A robot's upper arm has a round service opening at the elbow, through which fitters reach bolts and cables. This part closes it.

- Opening Ø132 in a flat machined face, about Ø166 outside.
- Six M4 threads, 7.5 mm deep, on a circle of Ø149, the first at 30°.
- A gasket, 0.8 mm thick when squeezed, lies between.
- Cables and their clamp come within 10 mm of the opening's plane. A push of 100 N in the middle must not reach them.
- The part rides on the moving arm, so each gram counts.
- Dust, spatter and coolant mist outside; it is opened for service.
- Needed: 300 a year.

Nothing here needs depth, so a flat disc will do. It is laser cut from 5052-H32 sheet, tumbled and painted. Aluminium saves weight on the arm.

Taken as a plate resting freely on the Ø132 edge, 2 mm of aluminium sags about 0.4 mm under 100 N. The cables are 10 mm away.

The disc is Ø165, just inside the face's edge, so no rim stands out to catch. Six Ø4.5 holes on the Ø149 circle leave 5.75 mm of metal to the edge. The heads lie on top: a sheet this thin has no depth to sink them.

CAD program (CadQuery, mm):

```python
"""Elbow lid."""

import cadquery as cq

CLEAR = {3: 3.4, 4: 4.5, 5: 5.5, 6: 6.6, 8: 9, 10: 11, 12: 14}
LID_T = 2
CROWN_R = 83
MOUTH = 66

thickness = LID_T
d = CLEAR[4]

result = (
    cq.Workplane("XY")
    .circle((2 * CROWN_R - 1) / 2)
    .polarArray((MOUTH + CROWN_R) / 2, 30, 360, 6)
    .circle(d / 2)
    .extrude(thickness)
)
```
